- Hides and shields a ring of twelve countersunk M6 screws round the foot of a robot arm.
- Seat: a step turned into the foot's 184 mm outside, 181 mm in diameter and 16 mm long, open at its upper end.
- The screw heads lie in the middle of the step, 0.4 mm under its surface.
- Across a 1 mm gap above the open end, the arm's next housing turns at up to 120° a second. The cover mustn't touch it.
- A fitter takes it off by hand to reach the screws, and uses it again.
- Carton dust, wiping with mild cleaner, 5 to 40 °C.
- 200 a year.

The step is open toward the turning housing, so nothing but its own grip keeps this cover in place. That calls for an elastic ring. I choose silicone, which keeps its tension for years and stands cleaning.

The bore is 175 mm on a 181 mm seat, so at 20 °C the band is stretched by 6 mm. Silicone grows by about 0.03 % a degree, so at 40 °C the bore is 1 mm wider, which leaves 5 mm of stretch. A bore of 180 mm would have only 1 mm to lose: at 40 °C its grip would be gone, and the band could creep up against the turning housing. The wall is 2 mm in a step 1.5 mm deep: it stands about half a millimetre proud, enough for a fingernail to start it, and bridges the screw recesses without sinking in. The sleeve is cut 15.8 mm long, and stretching shortens it to 15.5 mm. That is half a millimetre less than the step, which keeps its edge back from the moving housing.

A moulded ring would need a tool for 200 pieces. Cutting bought silicone sleeve to length needs only a knife and a stop, and a plain ring has no right or wrong way round.

The part in build123d (millimetres):

```python
"""Foot band."""

from dataclasses import dataclass
from functools import cache
from build123d import *

@dataclass(frozen=True)
class Socket:
    """The end of a link that takes a spigot, held by a ring of countersunk screws under a rubber band"""
    outer: float
    bore: float
    depth: float
    screw: int
    length: float
    count: int


BAND, BAND_WALL = 1.5, 2  # depth of its seat, and the band's own wall
BAND_STRETCH = 6  # on diameter at 20 °C; 5 are left at 40 °C
FOOT_SOCKET = Socket(184, 156, 16, 6, 20, 12)


def turned(outline, mode=Mode.ADD):
    """Revolves an outline of (diameter, z) about z; a third number chamfers that corner, or rounds it if negative."""
    with BuildSketch(Plane.XZ) as section:
        Polygon(*[(p[0] / 2, p[1]) for p in outline], align=None)
        for d, z, size in (p for p in outline if len(p) > 2):
            corner = section.vertices().sort_by_distance((d / 2, z))[0]
            chamfer(corner, size) if size > 0 else fillet(corner, -size)
    revolve(section.sketch, Axis.Z, mode=mode)


def sleeve(outer, bore, z0, z1, mode=Mode.ADD):
    turned([(bore, z0), (outer, z0), (outer, z1), (bore, z1)], mode)


@cache
def make_ring(outer, bore, height):
    with BuildPart() as ring:
        sleeve(outer, bore, 0, height)
    return ring.part


socket = FOOT_SOCKET

bore = socket.outer - 2 * BAND - BAND_STRETCH

result = make_ring(bore + 2 * BAND_WALL, bore, socket.depth - 0.2)  # as cut; on its seat it is 0.3 shorter
```
